On each side wall of a tilting turntable something small must be carried beside the tilt shaft's end, at the right distance from the wall; one design should serve both. On one wall it's a twin limit switch, 45 x 80 mm and 24 thick. Its four M4 screws stand in a row at 12 and 34 mm either side of the middle and reach 11 mm past its base. Its rollers, 5 wide, run 12 above the base, and the cam that they follow lies between 21 and 33 mm from the wall. The other wall carries a flat pointer on the two inner screws, just above a dial whose face is 14.5 mm from the wall. The middle of either device lies 134.5 mm from the shaft's axis, and a 150 mm round cap surrounds the shaft. The walls are welded steel, painted afterwards. 300 a year.

The height does the work here. At 16 mm the rollers' middle lies 28 from the wall, so their 5 mm width runs from 25.5 to 30.5, inside the cam's 21 to 33. The same 16 mm puts the pointer 1.5 above the dial. One block thus serves both walls.

It is a 45 mm length sawn from 90 x 16 flat bar in S235, which welds straight to the wall. The 45 matches the switch's depth, and the 90 leaves 5 mm beyond each end of its case. With its middle 134.5 from the shaft, the inner edge stands at 112, well outside the cap's radius of 75.

Four M4 threads go right through, in a row at ±12 and ±34. They are tapped before welding, because the wall then closes their back ends; spare screws keep spatter and paint out of them. The pointer uses the inner pair.

CAD program (CadQuery, mm):

```python
"""Switch block."""

import cadquery as cq

SWITCH_SIDE = 23
SWITCH_HOLES = 22
BLOCK_L, BLOCK_W, BLOCK_T = 45, 90, 16

BLOCK_HOLES = [(0, side * SWITCH_SIDE + k * SWITCH_HOLES / 2) for side in (-1, 1) for k in (-1, 1)]

block = (
    cq.Workplane("XY")
    .rect(BLOCK_L, BLOCK_W)
    .extrude(BLOCK_T)
    .faces(">Z")
    .workplane(origin=(0, 0, BLOCK_T))
    .pushPoints(BLOCK_HOLES)
    .hole(4)
)

result = block
```
